A leg brace with adjustable thigh length needs 200 of these a year, to join its hip hinge to a sliding 40 × 10 mm rectangular tube. Measured down from the hip pivot, an 8 mm hinge pin lies fore and aft at 40 mm, through a 24 mm wide lug with a 1 mm bush flange on each side, whose end flats must meet a face 7.5 mm below the pin to end the side swing; the tube's upper end travels from 60 to 160 mm, its middle plane 0.5 mm outside the pin's axis. A 51 × 53 mm plate closes over the tube from 168 to 221 mm with six M2.5 screws, 22.6 mm either side of the middle at 174, 195 and 216 mm, and a cover needs two M3 threads at 53 mm, 17 mm either side. The hip pulls fore and aft with 120 N, or 80 N at the longest setting, in sweat and rain.

The link is a fork at one end and a channel at the other, both with close faces, so it is milled from one block of 7075-T6. Anodising protects the faces on which the tube slides.

The body is 14 mm thick and 188 mm long. The fork's gap is 26.2 mm, which leaves 0.1 mm a side over lug and flanges, between arms of 10.4 mm. Its floor lies 7.5 mm below the pin and is the swing stop.

The channel is 40.3 mm wide, 0.15 mm a side over the tube, and its upper end stops the tube at the shortest setting. At the longest, 61 mm of tube remains inside, and 80 N at the hip presses on the channel's sides with 80 × 221 / 61 = 290 N. The sides are 5.35 mm thick beside the closing plate, which gives room for the M2.5 threads, and 3.35 mm above it.

Corner reliefs of 5 mm let the square lug and tube seat fully. A window and two pockets in the back save mass.

The model, in FreeCAD:

```python
"""Upper thigh link."""

import math

import FreeCAD as App
import Part
from FreeCAD import Vector

LEAD, RELIEF = 0.4, 5  # lead-in chamfers, and the holes that clear a milled corner
PITCH = {2: 0.4, 2.5: 0.45, 3: 0.5, 4: 0.7, 5: 0.8}
HIP_PLATE_T = 6
PIN_D = 8
BUSH_T = 1
LINK_Z, LINK_T = HIP_PLATE_T + BUSH_T, 14
LINK_TOP, SWING_Z, SWING_Y = LINK_Z + LINK_T, LINK_Z + LINK_T / 2, -40
LUG_W = 24
FORK_FLOOR, FORK_W = 7.5, LUG_W + 2 * BUSH_T + 0.2
UPPER_W, UPPER_HEAD, UPPER_END = 47, -60, -221
LOWER_W = 40
LOWER_T = 10
LOWER_Z = 9.5
LOWER_TOP, SLIDE_PLAY = LOWER_Z + LOWER_T, 0.15  # a side
CHANNEL_W = LOWER_W + 2 * SLIDE_PLAY
CHANNEL_FLOOR = LOWER_Z - SLIDE_PLAY
GIB_W = 51
GIB_Y = -168
GIB_Z = LOWER_TOP + SLIDE_PLAY
LOCK_Y = -195
GIB_SCREWS = [(x, LOCK_Y + y) for x in (-22.6, 22.6) for y in (-21, 0, 21)]
SLEEVE_SCREWS = [(-17, -53), (17, -53)]


def posts(spots, d, z0, z1):
    return [Part.makeCylinder(d / 2, abs(z1 - z0), Vector(x, y, min(z0, z1))) for x, y in spots]


def sinks(spots, d, mouth, z, way):
    """90 degree countersinks from mouth at z down to d; way is the sign of Z into the piece."""
    deep = (mouth - d) / 2
    return [Part.makeCone(mouth / 2, d / 2, deep, Vector(x, y, z), Vector(0, 0, way)) for x, y in spots]


def seats(spots, d, mouth, floor):
    """Bores with a lead-in at the mouth."""
    return posts(spots, d, mouth, floor) + sinks(spots, d, d + 2 * LEAD, mouth, 1 if floor > mouth else -1)


def blind_threads(spots, d, mouth, end):
    """Tapped holes, drilled two pitches deeper."""
    drilled = end + math.copysign(2 * PITCH[d], end - mouth)
    return posts(spots, d, mouth, end) + posts(spots, d - PITCH[d], mouth, drilled)


def slab(width, y0, y1, z0, z1, corner=0.0):
    block = Part.makeBox(width, y1 - y0, z1 - z0, Vector(-width / 2, y0, z0))
    if corner:
        upright = [e for e in block.Edges if e.BoundBox.ZLength > (z1 - z0) / 2]
        block = block.makeFillet(corner, upright)
    return block


AXIS = [(0, 0)]
SWING_AXIS = App.Placement(Vector(0, SWING_Y, SWING_Z), App.Rotation(Vector(0, 1, 0), 90))
FORK_RELIEFS = [(side * (FORK_W - RELIEF) / 2, SWING_Y - FORK_FLOOR) for side in (-1, 1)]
SLEEVE_TAP = 7
GIB_TAP = 6
HEAD_POCKET = 11
BACK_POCKET = 1.1
CHANNEL_RELIEFS = [(side * (CHANNEL_W - RELIEF) / 2, UPPER_HEAD) for side in (-1, 1)]

half = [(GIB_W / 2, UPPER_END), (GIB_W / 2, GIB_Y), (UPPER_W / 2, GIB_Y + 10), (UPPER_W / 2, SWING_Y)]
outline = [Vector(x, y, LINK_Z) for x, y in half + [(-x, y) for x, y in half[::-1]]]
link = Part.Face(Part.makePolygon(outline + outline[:1])).extrude(Vector(0, 0, LINK_T))
swing_end = posts(AXIS, LINK_T, -UPPER_W / 2, UPPER_W / 2)[0]
link = link.fuse(swing_end.transformed(SWING_AXIS.toMatrix())).removeSplitter()

cuts = [s.transformed(SWING_AXIS.toMatrix()) for s in seats(AXIS, PIN_D, -UPPER_W / 2, UPPER_W / 2)]
cuts.append(slab(FORK_W, SWING_Y - FORK_FLOOR, 0, LINK_Z, LINK_TOP))
cuts += posts(FORK_RELIEFS, RELIEF, LINK_Z, LINK_TOP)  # corner reliefs
cuts.append(slab(GIB_W, UPPER_END, UPPER_HEAD, GIB_Z, LINK_TOP))
cuts.append(slab(CHANNEL_W, UPPER_END, UPPER_HEAD, CHANNEL_FLOOR, LINK_TOP))
cuts += posts(CHANNEL_RELIEFS, RELIEF, CHANNEL_FLOOR, LINK_TOP)  # corner reliefs
cuts.append(slab(28, UPPER_END + 9, GIB_Y - 9, LINK_Z, LINK_TOP, 8))
cuts.append(slab(34, GIB_Y + 4, UPPER_HEAD - 8, LINK_Z, LINK_Z + BACK_POCKET, 8))
cuts.append(slab(24, UPPER_HEAD + 3, SWING_Y - FORK_FLOOR - 3.5, LINK_Z, LINK_Z + HEAD_POCKET, 2.8))
cuts += blind_threads(SLEEVE_SCREWS, 3, LINK_TOP, LINK_TOP - SLEEVE_TAP)
cuts += blind_threads(GIB_SCREWS, 2.5, GIB_Z, GIB_Z - GIB_TAP)
for tool in cuts:
    link = link.cut(tool)

result = link.removeSplitter()
Part.show(result)
```
